A 60 mm mecanum wheel for a school robot is built from two hub halves with nine rollers between them. This is the outer half for the wheels of one diagonal. Datum: the axle, z = 0 at the wheel's middle, outward positive.

- Nine 2 mm pins, 32 mm long, cross z = 0 at 24 mm radius, every 40 degrees from 0. Toward the outside they lean 45 degrees clockwise, seen from outside.
- Rollers are barrels 27.4 mm long, 12 mm thick in the middle and 8.6 mm at the ends, and must spin freely. They must stay in place while the other half is fitted.
- The other half has three sockets, 5.1 mm across at z = 0 and 4.9 mm at their floors, 5.5 mm deep, at 11.6 mm radius, the first at 0 degrees. 2.2 x 9.5 mm tapping screws come through their 2 mm floors.
- The drive's flat tip is at z = 0; its 6.6 mm brass nose reaches z = 1.95. An M5 screw with an 11.8 mm flange tightens onto it.
- Wheel width 28 mm. Worst load 84 N on one roller.
- 4,000 a year.

Everything here faces one of two ways, so one ABS moulding with a plain two-part mould can make it, provided that the pin pockets open toward the other half.

Those pockets are 1.94 mm wide and pinch the 2 mm pins, so nine rollers stand up by themselves; flared mouths guide the pins in. The lugs' faces leave 28 mm between the halves, 0.6 mm more than a roller. Near a roller's end one lug takes almost the whole 84 N: on 2 mm of pin that is 84 / (2 x 2) = 21 MPa. Against the bending, a 1 mm gusset ties each lug's flange to the drum.

The flange is 2 mm thick and 28.4 mm in radius, 1.6 mm inside the rolling circle. Three 4.8 mm spigots reach 5.5 mm past the middle and line up the halves before the pins enter.

A dished front leads to a 13 mm screw pocket. Its floor is 2 mm thick, 0.05 mm more than the nose stands, so the screw nips the hub and then stops on brass.

The model, in CadQuery:

```python
"""Outer hub B."""

import math
import cadquery as cq

WHEEL_R, WHEEL_W = 30, 28
ROLLERS, ROLLER_ANGLE = 9, 45
ROLLER_R = 6
ROLLER_PITCH_R = WHEEL_R - ROLLER_R
PIN_D, PIN_L, PIN_PLAY = 2, 32, 0.15                        # cold-drawn wire
PIN_GRIP, PIN_FLARE = 0.06, 0.5                             # the outer hub's pockets pinch the pins; all pockets are flared
LUG_GAP = 28                                                # between a roller's two lugs
HUB_R, HUB_FACE_R, HUB_WALL, DRUM_R = 28.4, 25.8, 2, 17.2
HUB_FACE = WHEEL_W / 2
FLANGE_Z = HUB_FACE - HUB_WALL
DISH_R, DISH_Z, CUP_R, CUP_Z = 18, 8, 6.5, 2                # the outer hub's cone and its screw pocket
HUB_SCREWS, HUB_SCREW_R = 3, 11.6
HUB_BOSS_D, HUB_SPIGOT = 4.8, 5.5                           # the spigots guide the hubs together before the pins enter
HUB_ROOT_R = HUB_WALL / 2                                   # where the drum and the screw pocket's wall meet the flange and the cone
GUSSET_ANGLE, GUSSET_T = 32.5, 1                            # from a roller to the web behind its lug
HORN_NOSE_D = 6.6
DRAFT = 1


def post(d, tip, root, draft=DRAFT):
    """A round boss or core pin, d across at its tip and growing toward its root."""
    wide = d + 2 * abs(root - tip) * math.tan(math.radians(draft))
    return turned([(0, tip), (d / 2, tip), (wide / 2, root), (0, root)])


def rib(length, width, tip, root, draft=DRAFT):
    """A wall, length by width at its tip and growing toward its root."""
    grow = 2 * abs(root - tip) * math.tan(math.radians(draft))
    return (
        cq.Workplane("XY", origin=(0, 0, tip))
        .rect(length, width)
        .workplane(offset=root - tip)
        .rect(length + grow, width + grow)
        .loft(ruled=True)
    )


def turned(profile):
    """A profile of (radius, z) revolved about z; a third number rounds that corner."""
    points = [corner[:2] for corner in profile]
    section = cq.Sketch().polygon([*points, points[0]])
    for r, z, rounding in (corner for corner in profile if len(corner) == 3):
        section = section.reset().vertices(cq.selectors.NearestToPointSelector((r, z, 0))).fillet(rounding)
    return cq.Workplane("XZ").placeSketch(section).revolve(360, (0, 0, 0), (0, 1, 0))


def bore(d, mouth, floor, lead=0.3):
    """A straight hole with a lead-in at its mouth."""
    way = math.copysign(lead, floor - mouth)
    return turned([(0, mouth), (d / 2 + lead, mouth), (d / 2, mouth + way), (d / 2, floor), (0, floor)])


def flare(length, width, mouth, lead):
    """The lead-in of a pocket that is length by width and opens downward at z = mouth."""
    return rib(length, width, mouth + 2 * lead, mouth - lead, math.degrees(math.atan(0.5)))


def around(part, count, start=0):
    """Evenly spaced copies of a part about z."""
    copies = []
    for k in range(count):
        copies += part.rotate((0, 0, 0), (0, 0, 1), start + k * 360 / count).solids().vals()
    return cq.Workplane(obj=cq.Compound.makeCompound(copies))


def lug_ring(play):
    """The flange and its nine lugs. Each pin's pocket is play wider than the pin, and flares toward the other hub, which traps it."""
    face = LUG_GAP / 2 * math.sqrt(2) - FLANGE_Z            # where a lug's slanted face meets the flange
    nose, tip = 8.4, (PIN_L + PIN_PLAY * 2) / 2
    half = (PIN_D + play) / 2

    start = face + FLANGE_Z - nose
    lug = (
        cq.Workplane("XY", origin=(0, 0, nose))
        .moveTo(21.6, start)
        .rect(10, 13.6 - start, centered=False)
        .workplane(offset=FLANGE_Z - nose)
        .moveTo(21.2, face)
        .rect(10, 16.6 - face, centered=False)
        .loft(ruled=True)
    )

    outline = (                                             # clears the roller's end
        cq.Sketch()
        .polygon([(19.6, 4.2), (25.4, 4.2), (29.4, -5), (32, face), (19.6, face), (19.6, 4.2)])
        .vertices(cq.selectors.NearestToPointSelector((19.6, 4.2, 0)))
        .fillet(2)
    )
    notch = cq.Workplane("XY", origin=(0, 0, FLANGE_Z)).placeSketch(outline).extrude(HUB_WALL)

    pin = cq.Location((ROLLER_PITCH_R, 0, 0), (1, 0, 0), -ROLLER_ANGLE)     # its z runs along the pin
    pin_end = cq.Wire.makeCircle(half, cq.Vector(0, 0, tip), cq.Vector(0, 0, 1)).moved(pin)
    end = tip / math.sqrt(2)
    pocket = (
        cq.Workplane(cq.Plane(pin))
        .circle(half)
        .extrude(tip)
        .union(cq.Solid.extrudeLinear(cq.Face.makeFromWires(pin_end), cq.Vector(0, 0, -6)))
        .union(
            cq.Workplane("YZ", origin=(ROLLER_PITCH_R, 0, 0))
            .polyline([(0, 0), (0, -6), (end, end - 6), (end, end)])
            .close()
            .extrude(half, both=True)
        )
        .union(
            flare(2 * half - 0.2, 4, nose + 0.2, PIN_FLARE)
            .translate((ROLLER_PITCH_R, end + half / math.sqrt(2) - 2.1, 0))
        )
    )

    gusset = (                                              # ties the lug's tab to the drum
        cq.Workplane("XZ")
        .polyline([(DRUM_R - 1, 4.5), (25.8, 9.4), (25.8, FLANGE_Z), (DRUM_R - 1, FLANGE_Z)])
        .close()
        .extrude(GUSSET_T, both=True)
        .intersect(rib(HUB_R, GUSSET_T, 4, FLANGE_Z + 1).translate((HUB_R / 2, 0, 0)))
    )

    return (
        around(lug, ROLLERS)
        .intersect(turned([(0, nose), (HUB_R - 0.1, nose), (HUB_R, FLANGE_Z), (0, FLANGE_Z)]))
        .union(turned([(DRUM_R - 1, FLANGE_Z), (HUB_R, FLANGE_Z), (HUB_R, FLANGE_Z + 0.2), (HUB_FACE_R, HUB_FACE), (DRUM_R - 1, HUB_FACE)]))
        .union(around(gusset, ROLLERS, GUSSET_ANGLE))
        .cut(around(notch, ROLLERS))
        .cut(around(pocket, ROLLERS))
    )


def drum(*middle):
    """The drum, rounded into the flange, and what it encloses. middle: the section's underside from the axis out to the drum."""
    root = DRUM_R + 1.5 * HUB_ROOT_R
    return turned([(0, 0), *middle, (DRUM_R - HUB_WALL + 0.2, 0), (DRUM_R - 0.2, 0), (DRUM_R, FLANGE_Z, HUB_ROOT_R), (root, FLANGE_Z), (root, HUB_FACE), (0, HUB_FACE)])


def make_outer_hub_a():
    boss = (                                                # screw bosses, whose ends clock the inner hub
        post(HUB_BOSS_D, 0.4 - HUB_SPIGOT, FLANGE_Z)
        .union(post(HUB_BOSS_D - 0.8, -HUB_SPIGOT, 0.4 - HUB_SPIGOT, 45))
        .union(rib(7.8, 2.4, 0, FLANGE_Z - 1).translate((0.3, 0, 0)))
        .translate((HUB_SCREW_R, 0, 0))
    )
    pilot = (
        post(1.58, 7.5, -HUB_SPIGOT, 0.55)                  # 0.8 of the screw's size halfway along its thread
        .union(bore(1.68, -HUB_SPIGOT, 1 - HUB_SPIGOT, 0.4))
        .translate((HUB_SCREW_R, 0, 0))
    )
    return (
        lug_ring(-PIN_GRIP)
        .union(drum((CUP_R + HUB_WALL - 0.1, 0), (CUP_R + HUB_WALL, DISH_Z - 1.5, HUB_ROOT_R), (DRUM_R - HUB_WALL, FLANGE_Z - 1.6, HUB_ROOT_R)))
        .union(around(boss, HUB_SCREWS))
        .cut(around(pilot, HUB_SCREWS))
        .cut(turned([(0, CUP_Z), (CUP_R - 0.15, CUP_Z, 0.4), (CUP_R, DISH_Z), (DISH_R, HUB_FACE), (0, HUB_FACE)]))
        .cut(bore(HORN_NOSE_D + 0.2, 0, CUP_Z))
    )


result = make_outer_hub_a().mirror("XZ")
```
